- Encloses the underside of two push buttons on a bench unit and leads their wires into the unit's tray.
- Datum: midway between the buttons, on the frame's underside; +X toward the tray, Z up; mm.
- Buttons: at (0, ±25), 19 across, reaching down to Z −14 with their solder lugs. Eight thin wires leave downward and turn toward +X.
- Frame above: a lobe whose tip lies at X −26, 39 to each side of the middle, widening at 30° a side to 66.7 at X 22. M4 threads, 13.5 deep, at (21, ±48).
- Tray: its sloping wall lies between X 37 and X 43.4. A notch in it, 121 wide and open at the top, reaches down to Z −48.5; the box must close it.
- The bench lies at Z −64.
- No load except a wiping hand; isopropanol, ISO class 3. Wafers are handled on the unit, so wiping must not leave a static charge on the box.
- 300 needed yearly.

This is a cover with a wire passage, needed 300 times a year, so I mill it from solid antistatic acetal and avoid a mould. Acetal bears isopropanol. Plain acetal would charge when wiped; the antistatic grade lets the charge drain off, and still insulates the solder lugs, which carry only 24 V.

- **Outside:** the box is 120 mm wide and 48 mm high, which fills the tray's notch with 0.5 mm of play at each side and below. Its back reaches X 46, 2.6 mm beyond the wall's inner face, so the notch is closed over the wall's whole slope. The front follows the lobe, 5 mm inside its edge.
- **Inside:** the pocket is 45 mm deep above a 3 mm floor. That leaves 31 mm under the lugs for the wires to turn. A passage 70 mm wide opens into the tray.
- **Milling:** the pocket's round ends have a 16 mm radius, so a stout cutter can reach the floor.
- **Screws:** 8 mm counterbores run 30 mm up from below and leave 18 mm to clamp. M4 x 30 screws then get 12 mm of thread; without the counterbores they would have to be 60 mm long.

CAD program (build123d, mm):

```python
"""Button box. Its origin lies 202 mm from the brief's datum toward the tray and 48 mm below it, level with the box's underside; the axes run the same way."""

from math import cos, dist, radians, tan
from build123d import *

def slope(angle):
    return tan(radians(angle))


ON = (Align.CENTER, Align.CENTER, Align.MIN)
SIDES = (1, -1)
M4_CLEAR = 4.5
M4_COUNTERBORE = 8
FRAME_W = 360
LOBE_L = 48
LOBE_TIP = 39
LOBE_ANGLE = 30
LOBE_R = 15
BUTTONS = [(-202, 25), (-202, -25)]
BOX_INSET, BOX_H = 5, 48
BOX_BACK, BOX_HALF, BOX_POCKET_D, BOX_FLOOR, BOX_THROAT, BOX_GRIP = -156, 60, 32, 3, 70, 18
BOX_SCREWS = [(-181, 48), (-181, -48)]
BOX_BACK_R = 2


def level(z):
    return Plane.XY.offset(z)


def outline(points, mode=Mode.ADD):
    """A polygon that faces up, whichever way round its points run."""
    area = sum(a[0] * b[1] - a[1] * b[0] for a, b in zip(points, [*points[1:], points[0]]))
    return Polygon(*(points if area > 0 else points[::-1]), align=None, mode=mode)


def near(vertices, points):
    return [v for v in vertices if any(dist((v.X, v.Y), p) < 0.01 for p in points)]


def rod(d, z0, z1, mode=Mode.ADD):
    with Locations((0, 0, min(z0, z1))):
        Cylinder(d / 2, abs(z1 - z0), align=ON, mode=mode)


def bore(d, z0, z1):
    rod(d, z0, z1, Mode.SUBTRACT)


def lobe_half(x, inset=0):
    """Half the width of the button lobe at x."""
    return LOBE_TIP + (x + FRAME_W / 2 + LOBE_L) * slope(LOBE_ANGLE) - inset / cos(radians(LOBE_ANGLE))


def box_pocket():
    with BuildSketch(level(BOX_FLOOR)) as pocket:  # open toward the tray for the buttons' wires
        with Locations((BUTTONS[0][0], 0)):
            SlotCenterToCenter(dist(*BUTTONS), BOX_POCKET_D, rotation=90)
            Rectangle(BOX_HALF, BOX_THROAT, align=(Align.MIN, Align.CENTER))
    return pocket.sketch


tip = -FRAME_W / 2 - LOBE_L + BOX_INSET
knee = tip + (BOX_HALF - lobe_half(tip, BOX_INSET)) / slope(LOBE_ANGLE)
tips = [(tip, side * lobe_half(tip, BOX_INSET)) for side in SIDES]
knees = [(knee, side * BOX_HALF) for side in SIDES]
with BuildPart() as box:
    with BuildSketch() as plan:
        outline([(BOX_BACK, BOX_HALF), knees[0], *tips, knees[1], (BOX_BACK, -BOX_HALF)])
        fillet(near(plan.vertices(), tips + knees), LOBE_R - BOX_INSET)
        fillet(plan.vertices().group_by(Axis.X)[-1], BOX_BACK_R)
    extrude(amount=BOX_H)
    extrude(box_pocket(), BOX_H, mode=Mode.SUBTRACT)
    with Locations(*BOX_SCREWS):
        bore(M4_CLEAR, 0, BOX_H)
        bore(M4_COUNTERBORE, 0, BOX_H - BOX_GRIP)

result = box.part
```
